Your part is the toothed rim of a 40:1 worm reducer. It meshes with a polished, nitrided steel worm and passes 18 N m to an iron hub, in both directions, at 35 rpm in synthetic oil. The tooth force is 820 N.

The worm has one right-hand thread: lead 3.456, pitch diameter 16, 18.2 over the crests, pressure angle 20°, already thinned for backlash. Its axis lies in the rim's middle plane, 30 mm from the rim's axis. At assembly the worm's 13.3 mm tail slides past the rim in that same position.

The hub has a ground seat of 30.03, 17 long and centred on the middle plane, between a collar and a circlip. A 5 mm wide key, 14 long, stands 2 mm out of it.

The rim enters the gearbox through a 47 mm bore. Plan for 30,000 a year.

Tin bronze CuSn12 runs well against hard steel, and spun-cast tube wastes little of it. The rim is turned and parted from the tube, and the keyway is broached.

Forty teeth at a lead of 3.456 give a 44 mm pitch circle. The outside is 46.6, which passes the 47 bore with 0.2 a side. A throat of 7 mm radius wraps the teeth round the worm and leaves 14 mm for its 13.3 tail.

The flanks follow the surface that the worm's thread sweeps, so contact runs along lines instead of points. They are eased by 0.01 at the ends to let oil in. A hob shaped like the worm would cut them quickest; without one, a five-axis mill cuts the same shape, far more slowly.

The teeth are 12 wide on a 17 wide body, which fills the hub's seat. The 30 mm bore grips the seat by 0.03. The keyway is 2.3 deep, 0.3 clear of the key, and leaves about 3 mm of bronze under the teeth.

CAD program (CadQuery, mm):

```python
"""Wheel rim. The bronze worm wheel, throated. A five-axis mill cuts the flanks that a hob like the worm would"""

from math import asin, cos, hypot, pi, radians, sin, sqrt, tan
import cadquery as cq

CENTRES, TEETH, MODULE, PRESSURE_ANGLE = 30, 40, 1.1, 20
LEAD, WHEEL_PITCH_D = pi * MODULE, TEETH * MODULE
WORM_PITCH_D = 2 * CENTRES - WHEEL_PITCH_D
WORM_D = WORM_PITCH_D + 2 * MODULE
WHEEL_D, WHEEL_FACE, THROAT_R = 46.6, 12, 7
CROWN = 0.01
CHAMFER = 0.5
RIM_BORE = 30
RIM_WIDTH = 17
RIM_KEY = 5
RIM_KEY_DEPTH = 2.3


def turned(outline):
    """A solid of revolution about z from (diameter, z) corners."""
    corners = [(d / 2, z) for d, z in outline]
    return cq.Workplane("XZ").polyline(corners).close().revolve(360, (0, 0, 0), (0, 1, 0))


def tooth_gap(z):
    """Points across one gap of the wheel, z off its middle plane: what the worm's thread, with a round crest added, sweeps out."""
    pitch, tip, angle = WORM_PITCH_D / 2, WORM_D / 2, radians(PRESSURE_ANGLE)
    start, nose = hypot(CENTRES - WHEEL_D / 2 - 0.5, z), (LEAD / 4 - MODULE * tan(angle)) / cos(angle)
    # The thread's axial section: radius, half thickness, and the angle of its normal
    flank = [(r, LEAD / 4 - (r - pitch) * tan(angle), angle) for r in (start + (tip - start) * k / 4 for k in range(5))]
    crest = [(tip + nose * (sin(a) - sin(angle)), nose * cos(a), a) for a in map(radians, (PRESSURE_ANGLE, 27, 40, 70))]

    def point(r, half, normal, way):
        """A point of the thread touches the wheel when its normal passes through the pitch point."""
        reach = sqrt(r ** 2 - z ** 2)
        along = way * (half + CROWN * (2 * z / WHEEL_FACE) ** 2) + LEAD * asin(z / r) / (2 * pi)
        touch = (reach - pitch) / (way * tan(normal) * reach / r + LEAD * z / (2 * pi * r ** 2))
        x, turn = CENTRES - reach, 2 * (along - touch) / WHEEL_PITCH_D
        return cq.Vector(x * cos(turn) - touch * sin(turn), x * sin(turn) + touch * cos(turn), z)

    left, right = [[point(*p, way) for p in flank] for way in (-1, 1)]
    return left, [point(*p, -1) for p in crest] + [point(*p, 1) for p in crest[::-1]], right[::-1]


sections = []
for k in range(-5, 6):
    curves = tooth_gap((WHEEL_FACE / 2 + 0.4) * sin(k * pi / 12) / sin(5 * pi / 12))
    edges = [cq.Edge.makeSpline(c) for c in curves]
    outline = cq.Wire.assembleEdges(edges + [cq.Edge.makeLine(curves[2][-1], curves[0][0])])
    sections.append(cq.Face.makeFromWires(outline).outerWire())
gap = cq.Solid.makeSolid(cq.Shell.makeShell(cq.Solid.makeLoft(sections).Faces()))
gaps = cq.Workplane("XY").polarArray(0, 180 / TEETH, 360, TEETH).eachpoint(lambda loc: gap.moved(loc))

side = [(RIM_BORE, RIM_WIDTH / 2 - CHAMFER), (RIM_BORE + 2 * CHAMFER, RIM_WIDTH / 2),
        (WHEEL_D - RIM_WIDTH + WHEEL_FACE, RIM_WIDTH / 2), (WHEEL_D, WHEEL_FACE / 2)]
rim = (
    turned(side + [(d, -z) for d, z in side[::-1]])
    .cut(cq.Workplane(obj=cq.Solid.makeTorus(CENTRES, THROAT_R)))
    .cut(cq.Workplane("XY").box(RIM_BORE / 2 + RIM_KEY_DEPTH, RIM_KEY, RIM_WIDTH, centered=(False, True, True)))
    .cut(gaps)
)

result = rim
```
